This plate lies inside a flat antenna of 450 x 200 mm and brings the signal, 7.25 to 8.4 GHz, to its radiating slots in phase. It is brazed between two aluminium plates, with 3 mm pins at (-219.5, -95) and (219.5, 95) from its middle. The front plate has slots along y, 8.5 mm wide, in 16 columns 27 mm apart, with four in each column at 23.5 mm pitch, centred on y = 50 and again on y = -50. The plate behind has feed channels 8 mm wide, whose ends lie at x ±27, ±81, ±135 and ±189, between y 37 and 65.5 and the same below. Each channel must serve the two columns beside it. There are 40 antennas a year.

Each column of four slots gets its own waveguide, so there are 32, each 94 x 25.5 mm. The width cuts off at 300 / 51 = 5.9 GHz, below the band, and leaves 1.5 mm walls at the 27 mm pitch. They are 5 mm deep in a 6 mm plate, over a 1 mm floor.

A channel ends under the wall between two guides. Each guide therefore has a coupling slot, 25.5 x 2.5 mm, along that wall. The pair spans 6.5 mm and fits over the 8 mm channel, and neighbouring guides are mirror images.

Slots on a guide's centre line don't radiate in a symmetrical field. Four ridges on each floor, 3.2 mm high and set off the centre line, upset it and drive all four slots in phase.

I mill the guides round their ridges from plate and cut the coupling slots from behind. 6061 suits the braze and the ageing after it.

The model, in build123d:

```python
"""Guide plate. Thirty-two guides, each with a coupling slot along one wall, and with four ridges on its floor that drive the slots over them in phase"""

from build123d import *

def both(size, middle=0):
    return middle - size, middle + size


def slip(d):
    """The reamed hole that goes over a pin of diameter d."""
    return round(d + 0.02, 2)


PANEL_LENGTH, PANEL_HEIGHT = 450, 200
GUIDE_THICK = 6
GUIDES, GUIDE_PITCH, GUIDE_Y = 16, 27, 50  # each half has one circular sense: one sends while the other receives
GUIDE_LENGTH, GUIDE_WIDTH, GUIDE_DEPTH, GUIDE_CORNER = 94, 25.5, 5, 4.5
GUIDE_XS = [(k - (GUIDES - 1) / 2) * GUIDE_PITCH for k in range(GUIDES)]
RIDGES, RIDGE_HIGH = [(0.75, 16.5, 9.5, 5), (-5, 38, 11, 8)], 3.2  # off the centre line away from the coupler, along from the middle, length, width
COUPLER_LENGTH, COUPLER_WIDTH = 25.5, 2.5
BRAZE_PINS = [(-219.5, -95), (219.5, 95)]
UP, DOWN = (Align.CENTER, Align.CENTER, Align.MIN), (Align.CENTER, Align.CENTER, Align.MAX)


def on_top(points, z):
    return [Pos(x, y, z) for x, y in points]


def drilled(places, d, depth):
    with Locations(*places):
        Cylinder(d / 2, depth, align=DOWN, mode=Mode.SUBTRACT)


def in_guides(across, along):
    """The same place in every guide. Neighbours mirror each other about the wall that their branch lies under."""
    return [(x - across * (-1) ** k, y + along) for k, x in enumerate(GUIDE_XS) for y in both(GUIDE_Y)]


with BuildPart() as plate:
    Box(PANEL_LENGTH, PANEL_HEIGHT, GUIDE_THICK, align=UP)
    with BuildSketch(Plane.XY.offset(GUIDE_THICK)):
        with Locations(*in_guides(0, 0)):
            RectangleRounded(GUIDE_WIDTH, GUIDE_LENGTH, GUIDE_CORNER)
    extrude(amount=-GUIDE_DEPTH, mode=Mode.SUBTRACT)
    with BuildSketch(Plane.XY.offset(GUIDE_THICK - GUIDE_DEPTH)):
        for across, along, length, width in RIDGES:
            with Locations(*in_guides(across, along), *in_guides(across, -along)):
                SlotOverall(length, width, rotation=90)
    extrude(amount=RIDGE_HIGH)
    with BuildSketch():
        with Locations(*in_guides((COUPLER_WIDTH - GUIDE_WIDTH) / 2, 0)):
            SlotOverall(COUPLER_LENGTH, COUPLER_WIDTH, rotation=90)
    extrude(amount=GUIDE_THICK - GUIDE_DEPTH, mode=Mode.SUBTRACT)
    drilled(on_top(BRAZE_PINS, GUIDE_THICK), slip(3), GUIDE_THICK)

result = plate.part
```
